A 380 kg warehouse robot is lifted by fork tines that pass right across its chassis, and this piece closes the front side of the forward pocket so that a tine can't reach the steering bearing housing. Take the pocket's front limit as x = 0, forward positive, on the chassis centre line: floor and deck plates lie 45 mm apart, the bearing housing starts at x = 7.5 mm, two of its M8 bolts, 30 mm to either side of the centre line, stand 2 mm up through the floor plate from x = 5.6 mm on, and a curved nose band of 329 mm inside radius is centred at x = -155 mm. The wall must shut off at least 500 mm of width and take a sideways nudge of 1 kN from a tine 120 mm wide at mid-height; 200 are needed a year.

The gap between the plates is 45 mm, so a 45 x 5 mm bright-drawn flat bar in S235 fills it as bought, and one saw cut at each end finishes the piece. Hot-rolled bar may be 1 mm too wide, and would hold the deck up. It is welded along the floor plate before the deck closes the box, on the pocket side only, because the housing's bolts have their threads in the floor right in front of it.

Thickness is bounded by the bearing housing's bolts: 5 mm of the 5.6 mm leaves 0.6 mm free, and 2.5 mm to the housing itself. A 6 mm bar would foul the bolts. Against a nudge of 1 kN at 22.5 mm height, spread over the tine's 120 mm, the foot sees 22,500 / (120 x 5² / 6) = 45 MPa, so thicker bar isn't needed.

The length is 572 mm. The front corners then lie at √(160² + 286²) = 327.7 mm from the band's centre, 1.3 mm inside its 329 mm. That closes the pocket almost to the band with square ends, and no mitre has to be cut.

The part in OpenSCAD (millimetres):

```openscad
// Nose wall.

$fn = 96;

plate_t = 8;
floor_z = 207;
deck_z = 260;
floor_top = floor_z + plate_t;
bar_t = 5;
pocket_h = deck_z - floor_top;
nose_wall_half = 286;

translate([0, -nose_wall_half, 0])
    cube([bar_t, 2 * nose_wall_half, pocket_h]);
```
